- Clamps cable lugs on the copper tongue of a 1000 V fuse base.
- Datum: the tongue's underside, z up. The tongue is two copper leaves, 5 mm in all, with a 12.5 mm hole.
- On top come lugs with 13 mm holes, at least 15 mm of them, then 5 mm of washers and an M12 nut 10 mm high.
- The nut is tightened to 32 N m with one spanner from above. The part must neither turn nor drop when the nut is off.
- An earthed plate lies 37 mm below the datum; keep at least 14 mm of air.
- Indoors. 40,000 a year.

One spanner means that the copper itself must hold the bolt. It goes in from below, head down, and its straight-knurled neck is pressed into both leaves. The neck is 12.58 mm for the 12.5 mm hole, with the knurl's crests standing above that, while the M12 thread passes freely. It is 4.8 mm long and so ends 0.2 mm below the top of the tongue, where the lug must lie flat.

The length is 38 mm: 5 of copper, 5 of washers and 10 of nut leave 18 mm for lugs. The hexagon head, 19 mm across flats and 9 mm high, leaves 28 mm of air to the plate.

At 32 N m the clamp is about 32 / (0.2 x 0.012) = 13.3 kN. On 84 mm² of thread that is 158 MPa, easy for class 8.8. Cold heading, knurling and thread rolling suit 23MnB4, which is then hardened and zinc plated.

The model, in OpenSCAD:

```openscad
// Terminal bolt, drawn head up, so upside down to its place in the tongue.
// z = 0 is the head's bearing face, which meets the tongue's underside.

$fn = 96;

TERMINAL_HOLE_D = 12.5;
BOLT_D = 12;
BOLT_L = 38;
BOLT_AF = 19;
BOLT_HEAD_H = 9;
NECK_D = TERMINAL_HOLE_D + 0.08;  // straight knurl, pressed through both leaves; its crests stand 0.3 higher
NECK_L = 4.8;
TIP_CHAMFER = 0.6;

eps = 0.01;

// The bolt's head, chamfered on its outer face only
module hexagon(af, height) {
    drop = af / 10 * tan(30);
    intersection() {
        rotate_extrude()
            polygon([[0, 0], [af * 0.6, 0], [af * 0.6, height - drop], [af / 2, height], [0, height]]);
        linear_extrude(height)
            circle(r = af / 2 / cos(30), $fn = 6);
    }
}

// Hangs down from z = 0, with its top sunk into the head by eps
module shank(d, length) {
    rotate_extrude()
        polygon([
            [0, -length],
            [d / 2 - TIP_CHAMFER, -length],
            [d / 2, -length + TIP_CHAMFER],
            [d / 2, eps],
            [0, eps]
        ]);
}

union() {
    hexagon(BOLT_AF, BOLT_HEAD_H);
    shank(NECK_D, NECK_L);
    shank(BOLT_D, BOLT_L);
}
```
